Design the moving half of a hinge for a 45 kg oven door; two per door, 600 a year. Datum: the pin's axis, at the middle of the hinge's height.

1. The pin is 8 mm. The fixed half's knuckles, of 8 mm radius, leave a gap of 39.2 mm for this part and two thrust washers, each 1.5 mm thick.
2. The door's side face lies 8 mm inboard of the axis. It is flat from 7.5 to 45.5 mm in front of the axis, and is backed from 12.5 to 42.5 mm by a 6 mm steel bar.
3. The upper hinge pulls with 300 N square to that face. One hinge may have to carry the whole 450 N of weight.
4. The door swings 180°. There the two halves meet face to face as the stop, in the plane of the axis.
5. It is in full view, and is wiped with alcohol.

Plate and knuckle in one piece, with no weld to polish, suit an investment casting in the cast grade of 304. Little is machined: the 8 mm bore is reamed, the knuckle's ends are milled and the screw holes are drilled.

The plate is 8 mm thick, which fills the space between door and axis and puts its outer face in the axis plane. Turned right round, it lies flat on the fixed half. Screw heads would get in the way, so three M6 screws, 26 mm apart, are countersunk. They sit 25.5 mm from the axis, over the backing bar.

The knuckle is 36 mm high, which leaves 0.2 mm of play with both washers. Above and below it the plate is cut back to 12 mm from the axis, 4 mm clear of the fixed knuckles.

Stress is low: 300 N × 25.5 mm gives about 20 MPa at the screws. The plate is 76 mm high, and the casting is polished.

The part in FreeCAD (millimetres):

```python
"""Door leaf."""

import FreeCAD as App
import Part
from FreeCAD import Vector

RIGHT = Vector(1, 0, 0)


def row(pitch, count):
    """So many places at this pitch, evenly about 0."""
    return [pitch * (k - (count - 1) / 2) for k in range(count)]


CLEAR = {3: 3.4, 4: 4.5, 5: 5.5, 6: 6.6, 8: 9}
HINGE_H = 76
HINGE_LEAF = 37.5
HINGE_T = 8
HINGE_PIN = 8
KNUCKLE_H = 36
HINGE_SCREW_OFF = 25.5
HINGE_SCREW_PITCH = 26
NOTCH_DEPTH, NOTCH_R = 12, 3.5
DOOR_NOTCHES = [(-HINGE_H, -KNUCKLE_H / 2), (KNUCKLE_H / 2, HINGE_H)]
LEAF_HOLES = [Vector(0, -HINGE_SCREW_OFF, z) for z in row(HINGE_SCREW_PITCH, 3)]


def countersunk(screws, size, depth):
    """Holes for ISO 10642 screws."""
    tools = []
    for at in screws:
        tools.append(Part.makeCylinder(CLEAR[size] / 2, depth, at, RIGHT))
        tools.append(Part.makeCone(1.12 * size, size / 2, 0.62 * size, at, RIGHT))
    return tools


def notch(low, high):
    """Room for the other leaf's knuckle, with rounded corners."""
    box = Part.makeBox(2 * HINGE_T + 2, 2 * NOTCH_DEPTH, high - low,
                       Vector(-HINGE_T - 1, -NOTCH_DEPTH, low))
    corners = [e for e in box.Edges if e.BoundBox.XLength > HINGE_T]
    return box.makeFillet(NOTCH_R, corners)


# The leaf and its knuckle in one profile
bottom = -HINGE_H / 2
p1 = Vector(0, -HINGE_LEAF, bottom)
p2 = Vector(HINGE_T, -HINGE_LEAF, bottom)
p3 = Vector(HINGE_T, 0, bottom)
p4 = Vector(0, -HINGE_T, bottom)
profile = Part.Wire([
    Part.LineSegment(p1, p2).toShape(),
    Part.LineSegment(p2, p3).toShape(),
    Part.Arc(p3, Vector(-HINGE_T, 0, bottom), p4).toShape(),
    Part.LineSegment(p4, p1).toShape(),
])
part = Part.Face(profile).extrude(Vector(0, 0, HINGE_H))

# Outer corners of the leaf
corners = [e for e in part.Edges
           if abs(e.CenterOfMass.y + HINGE_LEAF) < 0.01
           and abs(abs(e.CenterOfMass.z) - HINGE_H / 2) < 0.01]
part = part.makeFillet(2, corners)

for low, high in DOOR_NOTCHES:
    part = part.cut(notch(low, high))

part = part.cut(Part.makeCylinder(HINGE_PIN / 2, HINGE_H, Vector(0, 0, bottom)))

for tool in countersunk(LEAF_HOLES, 6, HINGE_T):
    part = part.cut(tool)

result = part
Part.show(result)
```
